We need a handle for the foredeck of a survey boat that one person carries. At worst the whole boat hangs from it: 190 N, straight up.

It stands on two level seats, 120 mm apart across the boat. Each is flat for 30 mm across and then rounds off gently. The deck between and just ahead of them is within 2 mm of the same height. In the middle of each seat is a hole for an M5 screw, with a closed nut fixed 11 mm below the surface; nobody can get at the underside. Water must not get in past the screws. Leave at least 25 mm for gloved fingers. It lives in sun, spray and mud. We build 200 boats a year.

With the nuts already in the deck, the screws have to come from above, one down through each foot. That decides the shape: the arch starts 7 mm ahead of the screws and leans forward 25 degrees, so a 10.6 mm well for head and key passes behind it and cuts only about 2 mm into the bar above the foot. The screw's seat is flat, 8 mm above the deck, and takes a bonded seal.

The bar is 14 mm thick, with about 30 mm of room under it. If its ends gave no support at all, 190 N in the middle would make 190 x 120/4 = 5,700 N mm, or 21 MPa in a 14 mm round, which sintered PA12 bears. Printing makes the leaning arch, feet and wells in one piece with no mould.

The lean has a price. The bar is 21 mm ahead of the screws, so the handle pries on the backs of its feet, and each screw sees about 220 N, not 95. The feet are therefore wide, 32 mm at the base.

CAD program (FreeCAD, mm):

```python
"""Bow handle. An arch across the foredeck that leans toward the bow, with 30 under it for the fingers. A screw goes down through each foot."""

import math
import FreeCAD as App
import Part
from FreeCAD import Vector

SIDES = (1, -1)  # port, starboard
HANDLE_SPAN = 120
BOW_HANDLE_D = 14
BOW_HANDLE_RISE = 33.5
BOW_HANDLE_LEAN = 25
BOW_HANDLE_R, BOW_HANDLE_ROOT, BOW_FOOT, BOW_SCREW_SEAT = 26, Vector(7, 0, 6), (16, 13, 14), 8  # foot: radius below and above, height


def drill(shape, places, d, depth, above=0):
    """Flat-bottomed holes that start above each place and go down its z."""
    holes = [Part.makeCylinder(d / 2, depth + above, place - Vector(0, 0, depth)) for place in places]
    return shape.cut(holes).removeSplitter()


half, lean = HANDLE_SPAN / 2, math.radians(BOW_HANDLE_LEAN)
screws = [Vector(0, side * half, BOW_SCREW_SEAT) for side in SIDES]
up = Vector(math.sin(lean), 0, math.cos(lean))


def on_arch(y, rise):
    """A point on the leaning plane of the arch."""
    return BOW_HANDLE_ROOT + Vector(0, y, 0) + up * rise


bend_y, bend_rise = half - BOW_HANDLE_R, BOW_HANDLE_RISE - BOW_HANDLE_R
mid = BOW_HANDLE_R * math.sqrt(0.5)
arch = Part.Wire([
    Part.LineSegment(on_arch(-half, 0), on_arch(-half, bend_rise)).toShape(),
    Part.Arc(
        on_arch(-half, bend_rise),
        on_arch(-bend_y - mid, bend_rise + mid),
        on_arch(-bend_y, BOW_HANDLE_RISE),
    ).toShape(),
    Part.LineSegment(on_arch(-bend_y, BOW_HANDLE_RISE), on_arch(bend_y, BOW_HANDLE_RISE)).toShape(),
    Part.Arc(
        on_arch(bend_y, BOW_HANDLE_RISE),
        on_arch(bend_y + mid, bend_rise + mid),
        on_arch(half, bend_rise),
    ).toShape(),
    Part.LineSegment(on_arch(half, bend_rise), on_arch(half, 0)).toShape(),
])
profile = Part.Wire([Part.Circle(on_arch(-half, 0), up, BOW_HANDLE_D / 2).toShape()])
handle = arch.makePipeShell([profile], True, False)

foot = Part.makeCone(*BOW_FOOT)
foot = foot.makeFillet(4, [e for e in foot.Edges if e.CenterOfMass.z > BOW_FOOT[2] - 0.01])
feet = [foot.translated(Vector(0, side * half, 0)) for side in SIDES]
handle = handle.multiFuse(feet).removeSplitter()

handle = drill(handle, screws, 5.5, BOW_SCREW_SEAT)
handle = drill(handle, screws, 10.6, 0, above=BOW_HANDLE_RISE)

result = handle
Part.show(result)
```
